This lever sits on a servo's shaft and pulls a throttle cable. Datum: shaft axis and the shaft's top end, heights in mm. The shaft has a 25-tooth spline, 5.9 across, from −4 to 0, and an M3 thread in its end, 5.8 deep, for a 6 long screw with a 4.8 head, 1.8 high. A fixed collar, 10.4 across, reaches up to −4.6. At radius 14 a cable clamp must swivel freely: its stem is 3.0 across, with 2.7 between its 5.8 shoulder and its retaining clip. The cable runs 2.6 above that shoulder. It pulls 68 N square to the lever at mid-travel and 96 N at 45° at the ends, with 0.95 N m on the spline. Nothing may reach more than 25 from the axis. Under an engine cowl: oil, vibration, 70 °C. Make 100,000 a year.

Fine internal spline teeth in large numbers suit moulding: one splined core pin forms all 25. PA6-GF30 is stiff enough. At the ends of travel the cable's radial 68 N acts 3.85 mm above the blade's middle, 262 N mm. Beside the swivel hole, 7.2 × 2.5 mm of section remain, which gives about 35 MPa in bending; the pull itself adds 4, so the section bears about 39 MPa.

The blade is 2.5 mm thick, so the clamp keeps 0.2 mm of end play, and its hole is 3.2 mm for the 3.0 mm stem. It tapers from a 13 mm hub to 9.3 mm at the tip, 20 mm out.

A 9 mm boss reaches down to −3.8, which gives nearly the full spline length and still clears the collar by 0.8 mm. A 1.1 mm floor above the spline takes the screw's clamping, and the head sinks into a recess. Two ramps with a pocket between them lead from the hub to the blade. Spare 1.6 mm holes lie at 17 and 20 mm, the last one cut through by the tip.

CAD program (FreeCAD, mm):

```python
"""Arm. z counts from the underside of the servo's case: the shaft's top end, the brief's datum, lies at z = 42.5."""

import math
import FreeCAD as App
import Part
from FreeCAD import Vector

draft_angle = 0.5
edge_r = 0.25
module, teeth, shift, angle = 0.22, 25, -0.1, 30  # standard 25-tooth servo spline, 5.9 across
tip_d = module * (teeth + 2 + 2 * shift)

spline_z = (38.5, 42.5)
hub_d, arm_l, arm_tip_w = 13.0, 20.0, 9.3
arm_boss_d, arm_boss_z, blade_z, arm_top = 9.0, 38.7, (41.5, 44.0), 45.8
ramp_x, pocket_x, pocket_w, pocket_draft = (6.2, 8.6), 5.3, 6.0, 18
recess_break, hole_break, arm_edge_r = 0.35, 0.15, 0.15
recess_d, recess_z, arm_screw_hole, spline_minor_d = 7.6, 43.6, 3.2, 5.35
barrel_x, arm_hole_pitch, arm_hole_d = 14.0, 3.0, 1.6
stem_d = 3.0
stem_play = 0.2


def polar(r, angle, z):
    return Vector(r * math.cos(angle), r * math.sin(angle), z)


def toothed(z):
    """Face of an involute gear at z with a tooth on +x; its roots are cut short at spline_minor_d."""
    pressure, pitch_r = math.radians(angle), module * teeth / 2
    base_r, tip_r, root_r = pitch_r * math.cos(pressure), tip_d / 2, spline_minor_d / 2
    thickness = module * (math.pi / 2 + 2 * shift * math.tan(pressure))

    def half_angle(r):
        roll = math.acos(base_r / r)
        return thickness / (2 * pitch_r) + math.tan(pressure) - pressure - math.tan(roll) + roll

    pitch = 2 * math.pi / teeth
    radii = (root_r, (root_r + tip_r) / 2, tip_r)
    gap = pitch / 2 - half_angle(root_r)
    edges = []
    for middle in (k * pitch for k in range(teeth)):
        rise = [polar(r, middle - half_angle(r), z) for r in radii]
        tip = [polar(tip_r, middle + s * half_angle(tip_r), z) for s in (-1, 0, 1)]
        fall = [polar(r, middle + half_angle(r), z) for r in reversed(radii)]
        root = [polar(root_r, middle + pitch / 2 + s * gap, z) for s in (-1, 0, 1)]
        edges += [Part.Arc(*points).toShape() for points in (rise, tip, fall, root)]
    return Part.Face(Part.Wire(edges))


def countersunk(x, z, r, sink_r, depth):
    """Cutter for a hole down from z with a 90 degree countersink, whose cone runs on to its apex."""
    hole = Part.makeCylinder(r, depth, Vector(x, 0, z - depth))
    return hole.fuse(Part.makeCone(0, sink_r, sink_r, Vector(x, 0, z - sink_r)))


def rectangle(x0, x1, width, z):
    y = width / 2
    return Part.makePolygon([Vector(x0, -y, z), Vector(x1, -y, z), Vector(x1, y, z), Vector(x0, y, z), Vector(x0, -y, z)])


def arm_skin():
    # the flanks run from the tip's corners and touch the hub
    corner = math.atan2(arm_tip_w / 2, arm_l) + math.acos(hub_d / 2 / math.hypot(arm_l, arm_tip_w / 2))
    height = arm_top - blade_z[0]
    inset = height * math.tan(math.radians(draft_angle))

    def outline(d, z):
        """Corners of the arm from the hub's axis on, with the walls moved in by d."""
        r, x = hub_d / 2 - d, arm_l - d
        y = (r - x * math.cos(corner)) / math.sin(corner)
        return [Vector(0, 0, z), polar(r, -corner, z), Vector(x, -y, z), Vector(x, y, z), polar(r, corner, z)]

    low, high = outline(0, blade_z[0]), outline(inset, arm_top)
    loops = [low, high] + [[low[i - 1], low[i], high[i], high[i - 1]] for i in range(len(low))]
    arm = Part.makeSolid(Part.makeShell([Part.Face(Part.makePolygon(p + p[:1])) for p in loops]))
    hub = Part.makeCone(hub_d / 2, hub_d / 2 - inset, height, Vector(0, 0, blade_z[0]), Vector(0, 0, 1),
                        360 - 2 * math.degrees(corner))
    hub = hub.rotated(Vector(0, 0, 0), Vector(0, 0, 1), math.degrees(corner))
    skin = hub.fuse(arm).removeSplitter()

    # ramps down to the blade
    ramp = [(ramp_x[0], arm_top), (ramp_x[1], blade_z[1]), (arm_l, blade_z[1]), (arm_l, arm_top), (ramp_x[0], arm_top)]
    ramp = Part.Face(Part.makePolygon([Vector(x, -hub_d, z) for x, z in ramp]))
    skin = skin.cut(ramp.extrude(Vector(0, 2 * hub_d, 0))).removeSplitter()

    # upper edges of the flanks and the hub, without those that run across the arm
    rim = [e for e in skin.Edges
           if min(v.Z for v in e.Vertexes) > blade_z[1] - 0.01
           and (e.CenterOfMass.x < 0 or abs(e.CenterOfMass.y) > 1)]
    skin = skin.makeFillet(arm_edge_r, rim)

    d = (arm_top - blade_z[1]) * math.tan(math.radians(pocket_draft))
    pocket_end = pocket_x + ramp_x[1]
    pocket = Part.makeLoft([rectangle(pocket_x + d, pocket_end - d, pocket_w - 2 * d, blade_z[1]),
                            rectangle(pocket_x, pocket_end, pocket_w, arm_top)], True, True)
    skin = skin.cut(pocket).removeSplitter()
    skin = skin.cut(countersunk(0, arm_top, recess_d / 2, recess_d / 2 + recess_break, arm_top - recess_z))

    boss = Part.makeCylinder(arm_boss_d / 2, blade_z[0] - arm_boss_z, Vector(0, 0, arm_boss_z))
    skin = skin.fuse(boss).removeSplitter()
    return skin.makeFillet(edge_r, [e for e in skin.Edges if abs(e.BoundBox.ZMax - arm_boss_z) < 1e-4])


part = arm_skin()
part = part.cut(toothed(arm_boss_z).extrude(Vector(0, 0, spline_z[1] - arm_boss_z)))
part = part.cut(Part.makeCone(tip_d / 2 + 0.1, spline_minor_d / 2 - 0.1, 0.5, Vector(0, 0, arm_boss_z)))
for x, d in ((0, arm_screw_hole), (barrel_x, stem_d + stem_play)):
    part = part.cut(Part.makeCylinder(d / 2, arm_top - blade_z[0], Vector(x, 0, blade_z[0])))
for k in (1, 2):  # the tip is cut through the last
    part = part.cut(countersunk(barrel_x + k * arm_hole_pitch, blade_z[1], arm_hole_d / 2,
                                arm_hole_d / 2 + hole_break, blade_z[1] - blade_z[0]))

result = part.removeSplitter()
Part.show(result)
```
